This part holds the stator and front bearing of a robot joint's motor. It slides into a Ø110.03 bore behind a gear ring of Ø110. From the gear ring's rear face, going rearward, it carries a 42 x 7 bearing from −2 to 5, a stator of Ø85 x 23 from 11.5 to 34.5 with Ø80.6 windings 5.5 beyond each end, and an end shield at 41 with an Ø88.97 spigot 2.5 long. The gear's input has a Ø50 hollow 4.2 deep facing it. Twelve M5 screws on Ø100 clamp shield, housing and gear ring together. Two 3 mm pins on the same circle clock them: one stands 5 mm out of the gear ring, a quarter turn anticlockwise from the loom as seen from the rear, and one opposite it, in the housing's rear face, clocks the shield. A cable loom 10 x 3.5 must pass from the rear and leave sideways between 6 and 32. A hundred a year.

Bearing and stator must share one axis to keep the motor's air gap even, so both seats are bored in one turned piece of 6061. The body is Ø110 and 41 mm long.

The bearing's boss reaches 3.5 mm forward into the gear's hollow, with 1 mm of room round it, which shortens the joint by as much. A 1.5 mm lip stops the bearing in front. The stator is bonded in Ø85.05 against a step, and the bore ahead of it is Ø82 to clear the windings. At the rear, an Ø89 recess centres the end shield.

Twelve Ø5.8 holes leave 4.6 mm to the stator and 2.1 mm to the outside. Between two of them, a groove 14 mm wide runs in from the rear for the loom. It stops 8 mm short of the front face, so the rim against the gear ring stays whole, and it leaves 1.5 mm of wall over the stator.

The model, in CadQuery:

```python
"""Motor housing 32. z runs rearward, and z = 0 lies 58.8 ahead of the gear ring's rear face."""

import math
import cadquery as cq

BOND_GAP = 0.05
SLIDE_FIT = 0.03
PIN_PLAY = 0.2
LEAD_IN = 0.5
PLATE_T = 5
BALL_W, BALL_LIP, SPIGOT_L, SPLINE_SCREWS = 7, 1.5, 2.5, 12
FLANGE_DOWEL = 3

spline = (110, 14, 100, 5)  # circular spline: outside, width, bolt circle, thread
cup = (81.3, 23.8, 89)  # flexspline: pitch circle, length below the spline, room in the housing
roller = (70, 100, 13)  # crossed roller bearing: bore, outside, width
shoulder_t = 3  # of the flange behind its inner ring, which bears the output screws' whole preload
shaft = (24, 30, 42)  # motor shaft: bore, bearing seat, bearing outside
stator = (85, 63, 23, 5.5, 2.2)  # outside, bore, stack, end winding, bare rim
nest = 3.5  # how far the bearing bosses reach into wave generator and brake
through_hole = 5.8
notch_w = 14

z_shoulder = PLATE_T + roller[2]
z_boss = z_shoulder + shoulder_t
z_seat = z_boss + cup[1]
z_motor = z_seat + spline[1]
end_wall = BALL_W + BALL_LIP - nest
z_floor = z_motor + end_wall
z_stack = z_floor + 1 + stator[3]
z_shield = z_stack + stator[2] + stator[3] + 1


def half_section(*corners):
    """A half section to revolve about Z, from corners (diameter, z) or (diameter, z, chamfer)."""
    spots = [cq.Vector(c[0] / 2, c[1]) for c in corners]
    points = []
    for k, corner in enumerate(corners):
        if len(corner) > 2:
            points += [spots[k] + (spots[n % len(spots)] - spots[k]).normalized() * corner[2] for n in (k - 1, k + 1)]
        else:
            points.append(spots[k])
    return cq.Workplane("XZ").polyline([(p.x, p.y) for p in points]).close()


def polar(pcd, count, start=0):
    return [(pcd / 2 * math.cos(a), pcd / 2 * math.sin(a)) for a in (math.radians(start + 360 * k / count) for k in range(count))]


def drill(points, z, d, depth):
    """Cutters for holes that start at z; a negative depth runs down."""
    return cq.Workplane("XY", origin=(0, 0, z)).pushPoints(points).circle(d / 2).extrude(depth)


PIN_DEPTH = 5


def cable_notch(reach, width, top, depth):
    """A U notch from the rim in to the radius reach."""
    return cq.Workplane("XY", origin=(0, 0, top)).center(reach + 25, 0).slot2D(50, width).extrude(-depth)


# One clocks spline and motor housing to the joint's housing, the other the end shield.
clock_pins = polar(spline[2], 2, 90)
spline_holes = polar(spline[2], SPLINE_SCREWS, 180 / SPLINE_SCREWS)

outside, bearing, stator_seat = spline[0], shaft[2] + SLIDE_FIT, stator[0] + BOND_GAP
room, nose, spigot = stator[0] - 2 * stator[4] + 1.4, z_motor - nest, stator[0] + 4
length = z_shield - z_motor

result = (
    half_section((bearing - 4, nose), (bearing + 6, nose, LEAD_IN), (bearing + 6, z_motor),
                 (outside, z_motor, LEAD_IN), (outside, z_shield, LEAD_IN), (spigot, z_shield, 0.3),
                 (spigot, z_shield - SPIGOT_L - 0.5), (stator_seat, z_shield - SPIGOT_L - 0.5, LEAD_IN),
                 (stator_seat, z_stack), (room, z_stack), (room, z_floor), (bearing, z_floor, LEAD_IN),
                 (bearing, nose + BALL_LIP), (bearing - 4, nose + BALL_LIP))
    .revolve(360, (0, 0, 0), (0, 1, 0))
    .cut(drill(spline_holes, z_shield, through_hole, -length))
    .cut(drill(clock_pins[:1], z_motor, FLANGE_DOWEL + PIN_PLAY, PIN_DEPTH + 1))
    .cut(drill(clock_pins[1:], z_shield, FLANGE_DOWEL, -(PIN_DEPTH + 2)))
    # way for the cables to the next joint
    .cut(cable_notch(stator[0] / 2 + 1.5, notch_w, z_shield, length - 8))
)
```
